A lamp pod hangs on the left wall of a patrol robot's tower, and this piece closes it below and fastens it. Measure outward from the wall, rearward from the pod's front and up from its underside. A folded hood, welded on, covers top, outside and rear: 171 mm out in front, 191 mm out from 232 mm rearward, ending at 378 mm, and 94 to 118 mm high. The tower has 5.5 mm holes for M5 screws from inside at (rearward, up) 52/56, 162/56, 267/56, 52/22 and 232/22, and a 24 mm cable port at 112/38. Two tapping screws, 3.5 mm, come up into the lamp bezel 18 mm rearward, 58 and 118 mm out. The antenna's three screws, on a 60 mm circle centred 96 mm out and 303 mm rearward, are driven from below. The tower's side box reaches 79 mm out, just underneath. Leaning people put 31 N m on the wall; rain gets in; 60 a year.

The wall and the underside belong in one piece, so that the lower corner, which the load presses against the tower, is a fold and not a weld. It is 2 mm aluminium, laser-cut and folded, welded to the hood and painted.

The wall takes five self-clinching M5 nuts, because nobody can hold a nut in the closed pod. Its upper three screws take most of the pull: 31 N m over 56 mm is 550 N, or about 185 N each.

The underside is level for 232 mm and then climbs 43 mm to the rear, with a chamfer along its outer edge. Three 12 mm holes in the climbing part let a driver reach the antenna's screws before the pod is hung. Afterwards the side box covers the hole 70 mm out, and the bezel's inner screw too, so the pod must come off before antenna or bezel can. Two 3.8 mm holes take the bezel's screws, and a 24 mm hole matches the cable port. An 8 mm drain lies in the level part, 123 mm out, so that it drips clear of the tower's side box.

The part in build123d (millimetres):

```python
"""Left shoulder floor. Closes a shoulder pod from below and is screwed to the tower's wall.

Drawn in its place on the robot: x runs outward, y rearward and z up. The tower's wall is at x = 147, the pod's front at y = -92 and its underside at z = 1002.
"""

import math
from build123d import *

X, Y, Z = Vector(1, 0, 0), Vector(0, 1, 0), Vector(0, 0, 1)
CUT = Mode.SUBTRACT
CLINCH = {3: (4.2, 6.3, 1.5), 4: (5.4, 7.9, 2), 5: (6.4, 8.7, 2), 6: (8.7, 11, 4)}  # self-clinching nuts: hole, body, height
SEAM = 0.2  # each edge of a welded seam within the piece stands back this far; toward the hood it is 0.02
SKIN = 2
CORE_X = 147
POD_ROWS = [(-92, 318, 1002, 1096), (140, 338, 1002, 1120), (286, 338, 1045, 1120)]  # shoulder pod: y, outer x, underside, top
POD_CHAMFER = 14
POD_SCREWS, POD_PORT = [(-40, 1058), (70, 1058), (175, 1058), (-40, 1024), (140, 1024)], (20, 1040)
POD_DRAIN_D, POD_DRAIN = 8, (270, 20)  # in the flat of the floor, outboard of the tower
BEZEL_SCREW_X = (205, 265)
DOME_X = 243
DOME_Y = 211
DOME_CIRCLE = 60


def at(point, z=Z, x=None):
    """A place whose z axis points the given way."""
    z = Vector(z).normalized()
    return Location(Plane(Vector(point), x_dir=Vector(x) if x is not None else (X if abs(z.X) < 0.99 else Y) - z * z.dot(X if abs(z.X) < 0.99 else Y), z_dir=z))


def circle_of(diameter, count, start=45):
    return [(diameter / 2 * math.cos(a), diameter / 2 * math.sin(a)) for a in (math.radians(start + k * 360 / count) for k in range(count))]


def boss(diameter, points, way, length, mode=Mode.ADD):
    """Round bosses that start at the points and run the given way."""
    with Locations(*[at(p, way) for p in points]):
        Cylinder(diameter / 2, length, align=(Align.CENTER, Align.CENTER, Align.MIN), mode=mode)


def drill(diameter, points, way, depth):
    boss(diameter, points, way, depth, CUT)


def sides(points):
    return list(zip(points, points[1:] + points[:1]))


def flat(points):
    return Face(Wire.make_polygon([Vector(p) for p in points]))


def facing(facet):
    return sum((Vector(a).cross(Vector(b)) for a, b in sides(facet)), Vector()).normalized()


def common(facet, other):
    """The stretches of edge that two facets share: start, end, and whether both run the same way."""
    for a, b in sides(facet):
        way = (b - a).normalized()
        for c, d in sides(other):
            low, high = sorted((p - a).dot(way) for p in (c, d))
            low, high = max(low, 0), min(high, (b - a).length)
            if high - low > 1 and all((p - a).cross(way).length < 0.01 for p in (c, d)):
                yield a + way * low, a + way * high, (d - c).dot(way) > 0


def fold(facets, thickness, out, meets=(), hung={}):
    """A folded sheet from the facets of its outer skin; out is the way that the first one faces.

    Each further facet is a flange on the first earlier facet that it borders (or the one in hung), bent at a radius of one thickness.
    Other shared edges, and edges shared with the facets in meets, are open corner seams for the welder.
    """
    t, count = thickness, len(facets)
    facets = [[Vector(p) for p in f] for f in [*facets, *meets]]
    if facing(facets[0]).dot(Vector(out)) < 0:
        facets[0].reverse()
    bends, trims = [], [[] for _ in facets]
    for j in range(1, len(facets)):
        edges = [(i, *edge) for i in sorted(range(min(j, count)), key=lambda i: i != hung.get(j)) for edge in common(facets[i], facets[j])]
        if edges and edges[0][3]:
            facets[j].reverse()
        for k, (i, a, b, _) in enumerate(edges):
            way, normal, beyond = (b - a).normalized(), facing(facets[i]), facing(facets[j])
            half, convex = math.tan(math.radians(normal.get_angle(beyond)) / 2), beyond.dot(normal.cross(way)) < 0
            bent = j < count and (k == 0 or any((p - a).cross(way).length + (q - a).cross(way).length < 0.02 for _, _, p, q, _, _ in bends))
            back = (t + t * convex) * half if bent else t * half * convex + (SEAM if j < count else 0.02)
            trims[i].append((a, b, back, bent))
            trims[j].append((b, a, back, bent))
            if bent:
                bends.append((i, j, a, b, back, convex))
    faces = []
    for facet, edges in zip(facets[:count], trims):
        face, normal = flat(facet), facing(facet)
        for a, b, back, bent in edges:
            way = (b - a).normalized()
            inward, ends = normal.cross(way), []
            for end, on in ((a, -way), (b, way)):
                runs_on = flat(facet).is_inside(end + on * t + inward * 0.01, 1e-4)
                ends.append(end + on * (t * bent if runs_on else 2 * back + t))
                if runs_on and bent:  # bend relief
                    face -= flat([end - inward, end + on * t - inward, end + on * t + inward * (back + t), end + inward * (back + t)])
            face -= flat([ends[0] - inward * 0.01, ends[1] - inward * 0.01, ends[1] + inward * back, ends[0] + inward * back])
        faces.append(max(face.faces(), key=lambda f: f.area))
    solids = [Solid.extrude(face, facing(facet) * -t) for face, facet in zip(faces, facets)]
    for i, j, a, b, back, convex in bends:
        way, normal, beyond = (b - a).normalized(), facing(facets[i]), facing(facets[j])
        start, low, high = a + normal.cross(way) * back, 0, (b - a).length
        cornered = [sum(min((end - p).length, (end - q).length) < 0.01 for _, _, p, q, _, _ in bends) > 1 for end in (a, b)]
        for face, point in ((faces[i], start), (faces[j], a - beyond.cross(way) * back)):
            spans = [sorted((Vector(v) - point).dot(way) for v in e.vertices()) for e in face.edges() if all((Vector(v) - point).cross(way).length < 1e-3 for v in e.vertices())]
            span = max(spans, key=lambda s: min(s[1], high) - max(s[0], low))
            low, high = max(low, span[0]), min(high, span[1])
        low, high = low + cornered[0] * t / 2, high - cornered[1] * t / 2
        section = flat([start + way * s - normal * depth for s, depth in ((low, 0), (high, 0), (high, t), (low, t))])
        solids.append(Solid.revolve(section, normal.get_angle(beyond), Axis(start + normal * (-2 * t if convex else t), normal.cross(beyond))))
    return solids[0].fuse(*solids[1:], tol=1e-4).solid()


def spots(place, points, z=0):
    """Where points of a piece lie once it is in its place."""
    return [(place * Pos(p[0], p[1], z)).position for p in points]


def pod_corners(row):
    """A section of the shoulder pod, chamfered at its outer corners."""
    (y, outer, low, high), c = row, POD_CHAMFER
    return [(x, y, z) for x, z in ((CORE_X, low), (outer - c, low), (outer, low + c), (outer, high - c), (outer - c, high), (CORE_X, high))]


def pod_facets():
    """The hood (top, outer side and rear) and the floor with the wall that lies against the tower."""
    front, middle, rear = map(pod_corners, POD_ROWS)
    strips = lambda k: [[a[k], a[k + 1], b[k + 1], b[k]] for a, b in ((front, middle), (middle, rear))]
    return [*strips(4), *strips(3), *strips(2), rear], [[front[0], middle[0], rear[0], rear[5], middle[5], front[5]], *strips(0), *strips(1)]


POD_Y, POD_FLOOR, POD_TOP = POD_ROWS[0][0], POD_ROWS[0][2], POD_ROWS[-1][3]
BEZEL_SCREW_Y = POD_Y + 18
DOME_SCREWS = spots(Pos(DOME_X, DOME_Y), circle_of(DOME_CIRCLE, 3, 90), POD_TOP)

hood, floor = pod_facets()
slope = Plane(floor[2][0], z_dir=facing([Vector(p) for p in floor[2]]))
with BuildPart() as part:
    add(fold(floor, SKIN, -X, hood, hung={2: 0, 3: 1, 4: 2}))
    drill(CLINCH[5][0], [(CORE_X, y, z) for y, z in POD_SCREWS], X, SKIN)
    drill(24, [(CORE_X, *POD_PORT)], X, SKIN)
    drill(3.8, [(x, BEZEL_SCREW_Y, POD_FLOOR) for x in BEZEL_SCREW_X], Z, SKIN)
    drill(12, [slope.intersect(Axis(p, Z)) - slope.z_dir * 2 * SKIN for p in DOME_SCREWS], slope.z_dir, 4 * SKIN)  # driver access
    drill(POD_DRAIN_D, [(*POD_DRAIN, POD_FLOOR)], Z, SKIN)

result = part.part
```
